- Seals the stepped joint between a motor's connector block and its cap, against coolant and oil; IP64.
- Datum: the foot of the block's front face, on its centre line; x across, y rearward, z up.
- The block's joint runs along a rim at z = 16 back to y = 82. It goes up a step to shoulders at z = 34; the step's top edge is at y = 32. It then runs forward to an arch face that starts at y = 5. Step and arch face lean 3.2 degrees, their feet further back.
- The cap stops 1 mm off every one of these faces.
- Lugs on the cap reach down inside the block's rear wall, with 0.1 mm of play, and bear the seal's rearward push on the cap.
- The seal is glued to the block.
- Rim: 84 wide outside, side and rear walls 3.2 at the joint. Arch: radius 24.5 to 28 about z = 30.
- Four pads, 7.5 across and 1 high, stand on the rim at x = ±35, y = 39 and 75; the cap's screws clamp there.
- The cap comes off for service and lifts straight up.
- 3,000 a year.

The joint climbs two steps, and a flat gasket would have to be pieced at each corner. One moulded FKM loop has no joints, and FKM stands oil and coolant.

Against the 1 mm gap the level runs are 1.25 mm thick, squeezed by 20%. The upright runs are 1.4 mm, squeezed by 29% at first, because no screw presses on them directly. They push the cap rearward through its lugs' 0.1 mm of play, which leaves 0.3 / 1.4 = 21%. The lean helps there: the cap touches these runs only over its last 0.4 / tan 3.2° = 7 mm of travel, so it hardly drags the rubber.

On the rim the seal is as wide as the walls and spreads over the screw lands. Holes of 7.8 mm let the pads through, so metal sets the gap. Up the steps it narrows to a strip under the arch's wall.

CAD program (CadQuery, mm):

```python
"""Cap seal."""

import math
import cadquery as cq

STOCK = 0.6
DRAFT_OUT, DRAFT_IN, SHUT_OFF = 1, 2.5, 3.2
WALL = 3.5
BLOCK_W = 84
BLOCK_L = 82
BLOCK_H = 34
BLOCK_EDGE = 1
SEAM, CAP_PAD_D = 1, 7.5  # the cap's screws clamp on pads, which set the seam
CAP_SEAL_T, CAP_SEAL_UPRIGHT = 1.25, 1.4  # free sizes in 60 Shore A, squeezed by 20 to 30%
TRAY_H, STEP_Y, ARCH_Y = 16, 32, 5
ARCH_R, POWER_Z = 28, 30
VAULT_R = 24.5
CAP_SCREWS = [(x, y) for x in (-35, 35) for y in (39, 75)]
CAP_BOSS_D = 13


def tan(degrees):
    return math.tan(math.radians(degrees))


def polar(radius, degrees):
    return radius * math.cos(math.radians(degrees)), radius * math.sin(math.radians(degrees))


def section(points):
    """A closed outline in the side view, extruded across the whole width."""
    return cq.Workplane("YZ").polyline(points).close().extrude(BLOCK_W, both=True)


def above_seam(up, back, reach=2):
    """All that lies more than so far above and behind the stepped joint of base and cap."""
    top, lean = POWER_Z + ARCH_R + reach, tan(SHUT_OFF)
    return section([(BLOCK_L + reach, TRAY_H + up), (STEP_Y + back + (BLOCK_H - TRAY_H) * lean, TRAY_H + up), (STEP_Y + back, BLOCK_H + up),
                    (ARCH_Y + back, BLOCK_H + up), (ARCH_Y + back - (top - BLOCK_H) * lean, top), (BLOCK_L + reach, top)])


def behind(y, draft):
    """All that lies behind a back wall, which starts at y and leans forward by its draft."""
    return section([(y, 0), (BLOCK_L + 1, 0), (BLOCK_L + 1, 2 * POWER_Z), (y - 2 * POWER_Z * tan(draft), 2 * POWER_Z)])


def upright(x0, x1, y0, y1, z, radius, height, taper):
    plan = cq.Sketch().rect(x1 - x0, y1 - y0).vertices().fillet(radius)
    return (
        cq.Workplane("XY", origin=((x0 + x1) / 2, (y0 + y1) / 2, z))
        .placeSketch(plan)
        .extrude(height, taper=taper)
    )


def arch(radius, y, foot):
    """A round arch about the power connector, from y to the back, its legs flaring down to foot."""
    flare = 3
    spring = polar(radius, flare)
    leg = spring[0] + (POWER_Z + spring[1] - foot) * tan(flare)
    return (
        cq.Workplane("XZ", origin=(0, y, 0))
        .moveTo(spring[0], POWER_Z + spring[1])
        .threePointArc((0, POWER_Z + radius), (-spring[0], POWER_Z + spring[1]))
        .lineTo(-leg, foot)
        .lineTo(leg, foot)
        .close()
        .extrude(y - BLOCK_L)
    )


def block_skin():
    return (
        arch(ARCH_R, -2, TRAY_H)
        .cut(behind(BLOCK_L - 1, DRAFT_OUT))
        .faces(">Y")
        .edges("not <Z")
        .fillet(2)
        .union(upright(-BLOCK_W / 2, BLOCK_W / 2, -2, BLOCK_L, -STOCK, BLOCK_EDGE, BLOCK_H + STOCK, DRAFT_OUT))
    )


def tray_room(z0, z1):
    """The hollow of the tray, narrowing from z0 to z1, less the four screw bosses."""
    boss = cq.Solid.makeCone(CAP_BOSS_D / 2 - 0.6, CAP_BOSS_D / 2, z1 - z0)
    bosses = (
        cq.Workplane("XY", origin=(0, 0, z0))
        .pushPoints(CAP_SCREWS)
        .eachpoint(lambda loc: boss.moved(loc), True)
    )
    return upright(
        WALL - BLOCK_W / 2, BLOCK_W / 2 - WALL, STEP_Y + WALL + SEAM, BLOCK_L - WALL, z0, 2, z1 - z0, DRAFT_IN
    ).cut(bosses)


def cap_room():
    return (
        arch(VAULT_R, 0, TRAY_H)
        .cut(behind(BLOCK_L - WALL - 0.5, 1.5))
        .union(tray_room(TRAY_H, BLOCK_H - WALL + 0.5))
    )


pads = (
    cq.Workplane("XY", origin=(0, 0, TRAY_H))
    .pushPoints(CAP_SCREWS)
    .circle(CAP_PAD_D / 2 + 0.15)
    .extrude(CAP_SEAL_T)
)

# Up each step it stays a narrow strip, under the arch's wall
step_sides = (
    cq.Workplane("XY", origin=(0, STEP_Y, TRAY_H + CAP_SEAL_T))
    .pushPoints([(side * (ARCH_R + 0.5 + BLOCK_W / 2), 0) for side in (-1, 1)])
    .box(BLOCK_W, 2 * WALL, BLOCK_H, centered=(True, True, False))
)

result = (
    block_skin()
    .intersect(above_seam(0, 0))
    .cut(above_seam(CAP_SEAL_T, CAP_SEAL_UPRIGHT))
    .cut(cap_room())
    .cut(pads)
    .cut(step_sides)
)
```
